Please draw the rear half of a toy robot's right forearm, a shell that holds elbow, wrist and cuff. Heights are below the elbow's axis, on the forearm's centre line; x is outward.

- Elbow: a hexagon, 19.6 mm over corners, between a collar ending at 13.15 and a flange starting at 15.65.
- Hand: a 9.2 mm peg turns at 41.4 to 44.1, under a 13 mm flange. A ring in its groove (7 mm floor, 1.5 mm cord) needs squeezing to 1.2 mm. A lug on the flange, 3.6 mm wide and reaching 8.4 mm out, points outward at rest and must stop when it points straight back.
- Cuff: a 31 mm sleeve under a 32.8 mm flange whose underside is at 47.6. Its visible top edge runs through (x, height) (−24, 56), (−13, 52.5), (−6, 49.5), (6, 49.5), (13, 52.5), (24, 59).
- Front half: 4.8 mm spigots with pilot holes at x = ±9.5, height 32. They reach 1.2 mm past the seam and take 2.3 x 8 mm tapping screws.

It carries only the hand's weight and a child's grip. 60,000 a year.

Three pieces have to be trapped when the two halves close, so the inside is mostly ribs across the arm. The half is injection moulded in ABS and drawn rearward, with 1.8 mm walls.

The top wall has half a hexagonal hole, 0.03 mm clear of the elbow's key, and sits between collar and flange.

A 2.7 mm rib carries the wrist. Its bore is 9.4 mm, so the ring over the 7 mm groove is squeezed to (9.4 − 7) / 2 = 1.2 mm. A small rib beside the flange has its face 1.8 mm inward of the centre line. The 3.6 mm lug meets it exactly when it points back.

A second rib, from 47.8 to 49 mm down, has a 31.2 mm bore. The cuff's sleeve passes it and the flange does not. The shell ends along the cuff's edge with 0.08 mm to spare.

Sockets and wells take two screws from behind, so the front shows none. Two ridges ring the top.

The part in CadQuery (millimetres):

```python
"""Right rear forearm, made as the left one and then mirrored.
The origin is on the elbow's axis and z points up, so heights below the elbow are negative; the rear is +y.
The figures below are the left arm's, with +x outward; in the finished right half outward is -x."""

import math
import cadquery as cq

WALL = 1.8
DRAFT = 0.8  # degrees, on the end cut along the cuff; ribs and screw seats have 0.55
FLANK_DRAFT, END_DRAFT = 0.035, 0.02  # slopes of the shells' flanks and ends
FOREARM = [(-67, 16.2), (-57, 17.3), (-49, 18.6), (-38, 19.8), (-27, 18.3), (-18.5, 15.2), (-16.5, 14.5), (-13.5, 13)]  # below the elbow: station, half width
FOREARM_BAND = [(12.5, -13.9), (13.8, -14.1), (14.1, -15), (14.8, -15.2), (15.3, -16.7), (13.6, -17.1)]  # radius and station of the ridges at its top
CUFF_TOP = [(-24, -56), (-13, -52.5), (-6, -49.5), (6, -49.5), (13, -52.5), (24, -59)]
CLEAR_D, WELL_D = 2.5, 5.2
WELL_POST_D = 7.9
SPIGOT_D, SPIGOT_L, SEAT = 4.8, 1.2, 1.8
PLAY = 0.2
FOREARM_SCREWS = [(-9.5, -32), (9.5, -32)]
ELBOW_KEY = 19.6
WRIST_D = 9.2
WRIST_FLANGE_D = 13
WRIST_LUG = 3.6
WRIST_RIB = (-44.1, -41.4)
CUFF_RIB, SLEEVE_R = (-49, -47.8), 15.5


def flowing(rows, step=0.2):
    """Close rows on curves that pass through the given ones and never overshoot them."""
    rates = [[(v - u) / (b[0] - a[0]) for u, v in zip(a, b)] for a, b in zip(rows, rows[1:])]
    inner = [[2 * p * q / (p + q) if p * q > 0 else 0 for p, q in zip(a, b)] for a, b in zip(rates, rates[1:])]
    slopes, out = [rates[0], *inner, rates[-1]], []
    for a, b, p, q in zip(rows, rows[1:], slopes, slopes[1:]):
        h = b[0] - a[0]
        count = max(round(h / step), 2)
        for t in (i / count for i in range(count)):
            out.append([(1 + 2 * t) * (1 - t) ** 2 * u + t * (1 - t) ** 2 * h * m + t * t * (3 - 2 * t) * v + t * t * (t - 1) * h * n for u, v, m, n in zip(a, b, p, q)])
    return out + [list(rows[-1])]


def hollowed(rows, wall):
    """The rows of the room inside: it stops short of the closed top and runs past the open lower end."""
    out = []
    for k, (z, _) in enumerate(rows):
        if z > rows[-1][0] - wall:
            continue
        near = [r for r in rows[max(k - 20, 0):k + 21] if abs(r[0] - z) < wall]
        out.append([z, min(r[1] - math.sqrt(wall ** 2 - (r[0] - z) ** 2) for r in near)])
    a, b = out[:2]
    return [[u + (u - v) * 0.6 / abs(a[0] - b[0]) for u, v in zip(a, b)]] + out


def spaced(rows, pitch):
    """Rows at even distances along the surface."""
    run = [0]
    for a, b in zip(rows, rows[1:]):
        run.append(run[-1] + math.hypot(b[0] - a[0], b[1] - a[1]))
    count, out = max(round(run[-1] / pitch), 5), []
    for s in (run[-1] * i / count for i in range(count + 1)):
        k = min(sum(r <= s for r in run), len(rows) - 1)
        t = (s - run[k - 1]) / (run[k] - run[k - 1])
        out.append([u + (v - u) * t for u, v in zip(rows[k - 1], rows[k])])
    return out


def arch(z, w, tilt, lean, foot, corner=0.56, full=0.64):
    """The closed curve of one half section; its flanks lean in for draft and start at the height foot."""
    corners = [(-w, w * (1 - corner)), (-w * (1 - corner), w), (w * (1 - corner), w), (w, w * (1 - corner))]
    between = [(-w, foot), *(((a[0] + b[0]) / 2, (a[1] + b[1]) / 2) for a, b in zip(corners, corners[1:])), (w, foot)]
    poles = [(m[0] + (c[0] - m[0]) * full, m[1] + (c[1] - m[1]) * full) for k, c in enumerate(corners) for m in between[k:k + 2]]
    p = [cq.Vector(u * (1 - lean / w * h), h, z + tilt * h) for u, h in (between[0], *poles, between[-1])]
    points = [p[0], *((p[i] + p[i + 1]) * 0.5 for i in (2, 4, 6)), p[9]]
    tangents = [(p[1] - p[0]) * 3, *((p[i + 1] - p[i]) * 1.5 for i in (2, 4, 6)), (p[9] - p[8]) * 3]
    curve = cq.Edge.makeSpline(points, tangents, parameters=[0, 1, 2, 3, 4], scale=False)
    return cq.Wire.assembleEdges([curve, cq.Edge.makeLine(p[9], p[0])])


def sculpted(wall=0.0, pitch=3, foot=0.4):
    """A smooth half body through the forearm's rows, drafted from the seam and reaching a little past it.
    With wall: the room inside."""
    fine = flowing(FOREARM)
    rows = spaced(hollowed(fine, wall) if wall else fine, pitch)
    first, last, wires = rows[0][0], rows[-1][0], []
    for k, (z, w) in enumerate(rows):
        a, b = rows[max(k - 1, 0)], rows[min(k + 1, len(rows) - 1)]
        steep = min(math.hypot(1, abs(b[1] - a[1]) / (b[0] - a[0])), 3)
        tilt = -END_DRAFT * (z - first) / (last - first)
        wires.append(arch(z, w, tilt, FLANK_DRAFT * steep, -foot - wall / 4))
    return cq.Solid.makeLoft(wires)


def grown(points, by):
    """A polygon with every side moved outward."""
    turn = math.copysign(1, sum(a[0] * b[1] - b[0] * a[1] for a, b in zip(points, [*points[1:], points[0]])))
    out = []
    for a, b, c in zip([points[-1], *points], points, [*points[1:], points[0]]):
        m, n = (cq.Vector(q[1] - p[1], p[0] - q[0], 0).normalized() * turn for p, q in ((a, b), (b, c)))
        shift = (m + n) * (by / (1 + m.dot(n)))
        out.append((b[0] + shift.x, b[1] + shift.y))
    return out


def outline(y, points):
    """A closed wire through (x, z) points."""
    return cq.Wire.makePolygon([cq.Vector(x, y, z) for x, z in points], close=True)


def prism(start, end, points, draft):
    """An outline drawn along y from start to end; it widens on its way, or narrows if draft is negative."""
    far = grown(points, abs(end - start) * math.tan(math.radians(draft)))
    return cq.Solid.makeLoft([outline(start, points), outline(end, far)], True)


def oblong(u0, u1, v0, v1):
    return [(u0, v0), (u1, v0), (u1, v1), (u0, v1)]


def pins(start, end, d, draft=0.55):
    """Round bars along y at the screws, d across at start; they widen on their way."""
    length, way = abs(end - start), cq.Vector(0, math.copysign(1, end - start), 0)
    far = d / 2 + length * math.tan(math.radians(draft))
    return [cq.Solid.makeCone(d / 2, far, length, cq.Vector(x, start, z), way) for x, z in FOREARM_SCREWS]


def below_cuff(line, lift=0.0, draft=DRAFT):
    """All that lies below the cuff's line, which is true to size at the seam; it starts 1 mm in front of the seam."""
    points = [(line[0][0], -75), (line[-1][0], -75), *((x, z + lift) for x, z in reversed(line))]
    return prism(-1, 25, grown(points, math.tan(math.radians(draft))), -draft)


def make_left_rear_forearm():
    top = FOREARM[-1][0]
    ribs = [prism(-2, 22, oblong(-25, 25, *span), 0.55) for span in (WRIST_RIB, CUFF_RIB)]
    ribs.append(prism(WRIST_FLANGE_D / 2 + 0.3, 22, oblong(-WRIST_LUG / 2 - 2, -WRIST_LUG / 2, WRIST_RIB[1] - 1, WRIST_RIB[1] + 2.6), 0.55))  # the wrist's stop
    posts = pins(-2, 45, WELL_POST_D)
    room = sculpted(WALL).cut(*posts, *ribs)

    band = cq.Workplane("XZ").polyline(FOREARM_BAND).close().revolve(360, (0, 0, 0), (0, 1, 0))
    past_seam = cq.Workplane("XY").box(200, 100, 300, centered=(True, False, True)).translate((0, -100, 0))
    key = cq.Workplane("XY", origin=(0, 0, top - 3)).polygon(6, ELBOW_KEY + 0.06).extrude(4)
    wrist = cq.Workplane("XY", origin=(0, 0, WRIST_RIB[0] - 1)).circle((WRIST_D + PLAY) / 2).extrude(WRIST_RIB[1] - WRIST_RIB[0] + 2)
    sleeve = cq.Workplane("XY", origin=(0, 0, -68)).circle(SLEEVE_R + PLAY / 2).extrude(CUFF_RIB[1] + 0.5 + 68)

    part = (
        cq.Workplane(obj=sculpted())
        .union(band)
        .cut(cq.Workplane(obj=room))
        .cut(cq.Workplane(obj=below_cuff(CUFF_TOP, 0.08)))
        .cut(past_seam)
        .cut(key)
        .cut(wrist)
        .cut(sleeve)
    )

    # spigot sockets, wells for the screw heads and clearance holes between them
    seat = SPIGOT_L + SEAT
    for hole in pins(SPIGOT_L, -1, SPIGOT_D + 0.15) + pins(seat, 50, WELL_D):
        part = part.cut(cq.Workplane(obj=hole))
    clearance = (
        cq.Workplane("XZ", origin=(0, seat + 0.5, 0))
        .pushPoints(FOREARM_SCREWS)
        .circle(CLEAR_D / 2)
        .extrude(SEAT + 1)
    )
    return part.cut(clearance)


piece = make_left_rear_forearm()

result = piece.mirror("YZ")
```
